The top cover of a pool-cleaning robot is also its hand hold, and bears 190 N upward when the robot is full of water. With x forward from the robot's centre, y across and z above the pool floor, it lies in a rebate 1.5 mm deep in a curved shell, between x -28 and 110 and y ±140, and stands 1.2 mm proud of it, its rim on a curve at z 224.5 at x -28, 233 at x 16 and 237 at x 85. The shell has 4.3 mm holes for 3.9 x 13 mm thread-forming screws, 14 mm under that curve and open from below, each in the floor of a cup 9.5 mm wide, at (-14, ±115), (36, ±126) and (92, ±75). The shell's top is open for what hangs lower: from x -28 to 80, y ±89 narrowing to ±71, and 36 mm round at (72, ±110). The cover receives a switch and a charging socket with 16 mm threads at (72, ±110, 237), each in a 32.5 mm recess; a 69 mm outlet grille with a 63 mm spigot at (16, 0, 236), tilted 8°, over a pump duct that ends at z 220.8; and at x -28 a lid's latch, 20 mm wide, which hooks under an edge at z 193 and reaches x -25. An ABS strip 124 mm long, 20.5 mm wide and 2.2 mm thick will be welded on to close the hand hold from below at z 244. Sun and chlorine act on it; 20,000 are needed a year.

So many seats on one curved surface, 20,000 times a year, call for injection moulding; ABS is tough and takes a good surface; how it stands sun and chlorine is to be tested. The skin is 2.5 mm.

The hand hold bridges a valley 124 mm wide, and the screw bosses that hold its ends stand 150 mm apart. Loaded in the middle it sees 190 × 150/4 = 7.1 N m, so it is a hollow arch with two spines along it, 2.2 mm thick. It stays open below for the core, until the strip closes it. Open, its middle has a second moment of about 570 mm⁴ and would see 7,100 × 4.4/570 = 55 N/mm², more than ABS's yield of about 40. With the strip welded on it has about 1,500 mm⁴ and sees 7,100 × 5.6/1,500 = 27 N/mm², which it bears. So the strip carries load, and its weld must run the full length of both long edges. Ribs at its ends lead the load toward the screw bosses at x 92, which take about 95 N each under a central pull.

All six bosses face down, so no screw shows. The grille sits on a tilted seat, and a collar round its spigot runs down to z 221, just above the duct, so little water leaks back into the hull. Flat seats carry switch and socket, and a 2.2 mm wall goes on round them where they cut into the raised sides. The latch's lip is undercut by 15°, so a load on the lid draws the hook in.

The part in CadQuery (millimetres):

```python
"""Deck."""

import cadquery as cq
from math import dist, hypot, radians, tan

SIDES = (-1, 1)
UP = (0, 0, 1)
WALL, SKIN, DRAFT = 3.0, 2.5, 0.6
PILOT = 3.1
BOSS = 8.0
CROWN = [(-175.5, 84), (-174.7, 102), (-169.2, 124), (-157, 145), (-140, 163.5), (-119, 180.5), (-97, 195), (-68, 210.5), (-28, 224.5), (16, 233), (50, 236.3), (85, 237), (130, 235), (215, 225)]
STERN = [(88, 177.5, 2), (110, 177, 2), (130, 175.5, 2.2), (152, 170, 3.5), (177, 153.5, 8), (200, 134, 12), (225, 111, 14), (245, 90, 14), (262, 70, 14)]
DECK_BULGE = 14.0
STERN_CORNER = 16.0
SHELL_Y = 144.0
OPENING_Y = 140.0
SPLIT_X = -28.0
HUMP = [(-34, 93, 0.3, 0.2), (-12, 91, 1.6, 0.6), (12, 89, 4, 1.8), (39, 86.5, 6.5, 3.4), (62, 84.5, 8.4, 5), (82, 82.5, 9.3, 6), (100, 81, 8.6, 6.6), (120, 79, 6.5, 6.6)]  # x, crease y, rise, camber
VALLEY = [(-34, 217, 69.6, 223.2, 80), (40, 225, 54, 243, 70.4), (62, 212, 54, 246, 67.6), (81, 209, 54, 248, 65.2)]  # x; z and y of floor; z and y of ridge
PLATFORM = [(-34, 221.2), (-18, 225.2), (16, 231), (36, 233.4), (70, 235)]
BEAD = [(47, 54.2, 220), (58, 59.9, 227.3), (79.6, 64, 242.4)]  # x, y, z along the valley's wall
HANDLE_X = 81.0
VALLEY_END = 79.5
HANDLE_Z = 244.0
TUNNEL_Y = 62.0
DECK_SCREWS = [(x, s * y) for x, y in ((-14, 115), (36, 126), (92, 75)) for s in SIDES]
DECK_BOSS_L, HANDLE_RIBS, HANDLE_SPINES = 14.0, (82.0, 92.0), (87.0, 92.0)
PORT_X, PORT_Y, PORT_Z = 72.0, 110.0, 237.0
SEAT_WALL = 2.2  # round the seats of port and button
PUMP_X = 16.0
GRILLE_Z = 235.7
GRILLE_TILT = 8.0
GRILLE_D = 69.0
GRILLE_SPIGOT = 63.0
GRILLE_H = 5.5
COLLAR_Z = 221.0
TONGUE_W = 20.0
CATCH_Z = 193.0
HOOK_UNDERCUT = 15.0
BEZEL_D = 32.5


def slope(angle):
    return tan(radians(angle))


def post(at, d, length, way=UP, draft=DRAFT):
    """A boss or hole, d across at its start; it narrows along way, or widens if the draft is negative."""
    at, way = cq.Vector(at), cq.Vector(way)
    if draft:
        return cq.Workplane(obj=cq.Solid.makeCone(d / 2, d / 2 - length * slope(draft), length, at, way))
    return cq.Workplane(obj=cq.Solid.makeCylinder(d / 2, length, at, way))


def pilot(at, depth, d=PILOT):
    """The cored hole for a thread-forming screw, with its lead-in."""
    outline = [(0, 0), (d / 2 + 0.4, 0), (d / 2 + 0.07, 0.6), (d / 2 + 0.07 - depth * slope(0.55), depth), (0, depth)]
    return cq.Workplane("XZ", origin=at).polyline(outline).close().revolve(360, (0, 0, 0), (0, 1, 0))


def pad(x0, x1, y0, y1, z0, z1, draft=0.0):
    """A block of these sizes at z0 that narrows toward z1, which may lie below."""
    length, width, inset = x1 - x0, y1 - y0, abs(z1 - z0) * slope(draft)
    base = cq.Workplane(origin=((x0 + x1) / 2, (y0 + y1) / 2, z0)).rect(length, width)
    if not draft:
        return base.extrude(z1 - z0)
    return base.workplane(offset=z1 - z0).rect(length - 2 * inset, width - 2 * inset).loft(ruled=True)


def loft(wires, ruled=False):
    return cq.Workplane(obj=cq.Solid.makeLoft(wires, ruled))


def together(bodies):
    """Bodies that lie apart, as one."""
    return cq.Workplane(obj=cq.Compound.makeCompound([s for body in bodies for s in body.solids().vals()]))


def both(body):
    return together([body, body.mirror("XZ")])


# The crown's spline, with the chord length up to each of its points as parameter
CROWN_KNOTS = [float(sum(dist(a, b) for a, b in zip(CROWN[:k], CROWN[1:k + 1]))) for k in range(len(CROWN))]
CROWN_LINE = cq.Edge.makeSpline([cq.Vector(x, 0, z) for x, z in CROWN], parameters=CROWN_KNOTS)


def crown_z(x):
    low, high = CROWN_KNOTS[0], CROWN_KNOTS[-1]
    while high - low > 1e-9:
        middle = (low + high) / 2
        if CROWN_LINE.positionAt(middle, mode="parameter").x < x:
            low = middle
        else:
            high = middle
    return CROWN_LINE.positionAt(low, mode="parameter").z


def under_crown(inset):
    points = []
    for (x, z), knot in zip(CROWN, CROWN_KNOTS):
        way = CROWN_LINE.tangentAt(knot, mode="parameter")
        points.append((x + way.z * inset, z - way.x * inset))
    return (
        cq.Workplane("XZ", origin=(0, 170, 0))
        .spline(points)
        .lineTo(points[-1][0], 60)
        .lineTo(points[0][0], 60)
        .close()
        .extrude(340)
    )


def plan_wire(z, x, bulge, inset, lean=1.0, half=None):
    """The shell seen from above at height z: straight flanks and a bowed handle end."""
    y = half or SHELL_Y + (237 - z) * slope(1) - inset
    x = x - inset * lean
    outline = (
        cq.Workplane(origin=(0, 0, z))
        .moveTo(x, -y)
        .threePointArc((x + bulge, 0), (x, y))
        .lineTo(-200, y)
        .lineTo(-200, -y)
        .close()
    )
    face = cq.Face.makeFromWires(outline.val())
    return face.fillet2D(STERN_CORNER - inset, [v for v in face.Vertices() if v.X > 0]).outerWire()


def tower(inset):
    """Flanks and handle end of the shell."""
    wires = []
    for k, (z, x, bulge) in enumerate(STERN):
        a, b = STERN[max(k - 1, 0)], STERN[min(k + 1, len(STERN) - 1)]
        wires.append(plan_wire(z, x, bulge, inset, hypot(1, (b[1] - a[1]) / (b[0] - a[0]))))
    return loft(wires)


def deck_plan(z0, z1, gap=0.0):
    """The outline in which lid and deck lie, with draft."""
    return loft([plan_wire(z, 95.5 - gap + (237 - z) * -slope(DRAFT), DECK_BULGE, 3, 0, OPENING_Y - gap) for z in (z0, z1)], True)


def deck_seat_z(x):
    return round(crown_z(x) - DECK_BOSS_L, 1)


def deck_section(x, crease, rise, camber, inset):
    z, foot = crown_z(x) - inset, crease + 4 + 1.6 * rise
    middle = (crease + foot) / 2
    return (
        cq.Workplane("YZ", origin=(x, 0, 0))
        .moveTo(-150, z)
        .lineTo(-foot, z)
        .threePointArc((-middle, z + 0.3 * rise), (-crease, z + rise))
        .threePointArc((0, z + rise + camber), (crease, z + rise))
        .threePointArc((middle, z + 0.3 * rise), (foot, z))
        .lineTo(150, z)
        .lineTo(150, 180)
        .lineTo(-150, 180)
        .close()
        .val()
    )


def valley(inset):
    def section(x, z0, y0, z1, y1):
        lean = (y1 - y0) / (z1 - z0)
        y0, z0, top = y0 + inset * (hypot(1, lean) - lean), z0 - inset, z1 + 9
        low, high = (x + (z - HANDLE_Z) * slope(1.5) for z in (z0, top))
        y1 = y0 + (top - z0) * lean
        return cq.Wire.makePolygon([cq.Vector(*p) for p in ((low, -y0, z0), (low, y0, z0), (high, y1, top), (high, -y1, top))], close=True)

    rows = VALLEY[:-1] + [(HANDLE_X + inset, *VALLEY[-1][1:])]
    return loft([section(*row) for row in rows], True)


def platform(inset):
    """The island in the valley that carries the outlet."""
    def plan(z, more):
        y0, y1, x = 59 + more, 42.5 + more, 35 + more * 0.6
        return (
            cq.Workplane(origin=(0, 0, z))
            .moveTo(x, -y1)
            .threePointArc((x + 19, 0), (x, y1))
            .lineTo(-33, y0 - 6)
            .lineTo(-33, 6 - y0)
            .close()
            .val()
        )

    def rounded(edge):
        return edge.positionAt(0.5).x > SPLIT_X and max(edge.startPoint().z, edge.endPoint().z) > 210

    top = (
        cq.Workplane("XZ", origin=(0, 90, 0))
        .spline([(x, z - inset) for x, z in PLATFORM])
        .lineTo(70, 190)
        .lineTo(-34, 190)
        .close()
        .extrude(180)
    )
    island = loft([plan(204, 19 - inset * 1.15), plan(238, -1.5 - inset * 1.15)], True).intersect(top)
    return island if inset else island.edges().filter(rounded).fillet(1.5)


def bead():
    """The handle's edge over the valley runs on down the valley's wall as a rounded step."""
    def section(x, y, z):
        return (
            cq.Workplane("YZ", origin=(x, 0, 0))
            .moveTo(y + 1.4, z + 1.2)
            .threePointArc((y - 1.3, z + 0.4), (y - 2.4, z - 1.9))
            .lineTo(y - 2.7, z - 12)
            .lineTo(y + 1.4, z - 12)
            .close()
            .val()
        )

    return loft([section(*at) for at in BEAD], True)


def valley_corner(edge):
    m = edge.positionAt(0.5)
    return abs(m.x - HANDLE_X) < 2 and 50 < abs(m.y) < 70 and edge.Length() > 30


def valley_ridge(edge):
    m = edge.positionAt(0.5)
    return (
        m.z > 232
        and m.x < HANDLE_X + 1
        and abs(m.y) < 80
        and (m.z > HANDLE_Z or abs(m.y) > 70)
        and abs(edge.startPoint().z - edge.endPoint().z) < 22
    )


def deck_body(inset):
    """The deck as a solid, or the room under it."""
    body = loft([deck_section(*row, inset) for row in HUMP]).cut(valley(inset)).union(platform(inset))
    if not inset:
        body = body.edges().filter(valley_corner).fillet(5).clean()  # the valley's corners
        body = body.edges().filter(valley_ridge).fillet(1.5).clean()  # its ridge
    surround = (
        cq.Workplane(origin=(0, 0, 170))
        .polyline([(-60, -150), (130, -150), (130, -104), (50, -104), (50, 104), (130, 104), (130, 150), (-60, 150)])
        .close()
        .extrude(100)
    )
    return body.intersect(tower(1.2 + inset).union(surround))


def hook_z(x):
    """The latch's holding face rises toward its tip, so that a load on the lid draws it in."""
    return CATCH_Z + (x - SPLIT_X) * slope(HOOK_UNDERCUT)


def under_hook(gap):
    x0, x1 = SPLIT_X - 5, SPLIT_X + 5
    return (
        cq.Workplane("XZ", origin=(0, 30, 0))
        .polyline([(x0, hook_z(x0) + gap), (x1, hook_z(x1) + gap), (x1, 180), (x0, 180)])
        .close()
        .extrude(60)
    )


def make_deck():
    seat = cq.Workplane(origin=(PUMP_X, 0, GRILLE_Z)).transformed(rotate=(0, -GRILLE_TILT, 0)).workplane(offset=-GRILLE_H)
    seat_at, seat_up = seat.plane.origin, seat.plane.zDir
    within = deck_body(SKIN / 2)  # ends inside the skin
    below = under_crown(SKIN + 0.1)

    deck = deck_body(0).intersect(deck_plan(195, 262, 0.3))
    deck = deck.union(both(bead()))
    deck = deck.cut(deck_body(SKIN))
    deck = deck.cut(pad(-60, SPLIT_X + 0.3, -150, 150, 170, 270))

    # The way under the handle, and all of the deck that the shell's top plate would meet
    deck = deck.cut(pad(VALLEY_END + 0.3, 140, -TUNNEL_Y, TUNNEL_Y, HANDLE_Z, 190, -DRAFT))
    deck = deck.cut(pad(VALLEY_END + 0.2, 140, -100, 100, HANDLE_Z, 190, -DRAFT).intersect(below))
    deck = deck.cut(pad(HANDLE_X, 140, -150, 150, 170, 270).intersect(below))

    # seat of the grille
    deck = deck.union(post(seat_at, GRILLE_D + 2, WALL, seat_up * -1, 10))
    collar = post((PUMP_X, 0, COLLAR_Z), GRILLE_SPIGOT + 4.6, 20, draft=-1)
    deck = deck.union(collar.intersect(seat.workplane(offset=-30).rect(100, 100).extrude(29)))
    deck = deck.cut(post(seat_at, GRILLE_D + 0.6, 5, seat_up, -10))
    deck = deck.cut(post((PUMP_X, 0, COLLAR_Z), GRILLE_SPIGOT + 0.2, 25, draft=-DRAFT))

    # flat seats of port and button
    deck = deck.union(together([post((PORT_X, s * PORT_Y, PORT_Z - WALL), 30, WALL, draft=0) for s in SIDES]))
    # the wall goes on round them where they cut into the hump
    walls = together([post((PORT_X, s * PORT_Y, PORT_Z - SEAT_WALL), BEZEL_D + 2 * SEAT_WALL, 8, draft=-DRAFT) for s in SIDES])
    deck = deck.union(walls.intersect(within))
    deck = deck.cut(together([post((PORT_X, s * PORT_Y, PORT_Z), BEZEL_D, 8, draft=-5) for s in SIDES]))
    deck = deck.cut(together([post((PORT_X, s * PORT_Y, PORT_Z - 5), 16.2, 6, draft=0) for s in SIDES]))

    bosses = together([post((x, y, deck_seat_z(x)), BOSS, 30, draft=-DRAFT) for x, y in DECK_SCREWS])
    deck = deck.union(bosses.intersect(within))
    # lead the handle's load to the screws
    ribs = together([pad(x - 0.9, x + 0.9, TUNNEL_Y + 0.6, 90, 235, 255, -DRAFT) for x in HANDLE_RIBS])
    deck = deck.union(both(ribs.intersect(within)))
    # carry the robot while it is still full of water
    spines = together([pad(x - 1.1, x + 1.1, -72, 72, HANDLE_Z, 255, -DRAFT) for x in HANDLE_SPINES])
    deck = deck.union(spines.intersect(within))
    deck = deck.cut(together([pilot((x, y, deck_seat_z(x)), 20 if x > HANDLE_X else 11.5) for x, y in DECK_SCREWS]))

    # wall of the island toward the lid
    deck = deck.union(pad(SPLIT_X + 0.3, SPLIT_X + 2.8, -66, 66, 224, 215.5, DRAFT).intersect(within))
    # lip for the lid's latch
    lip = pad(SPLIT_X + 0.39, SPLIT_X + 2.7, -TONGUE_W / 2 - 8, TONGUE_W / 2 + 8, 216, CATCH_Z, DRAFT)
    return deck.union(lip.cut(under_hook(0.15)))


result = make_deck()
```
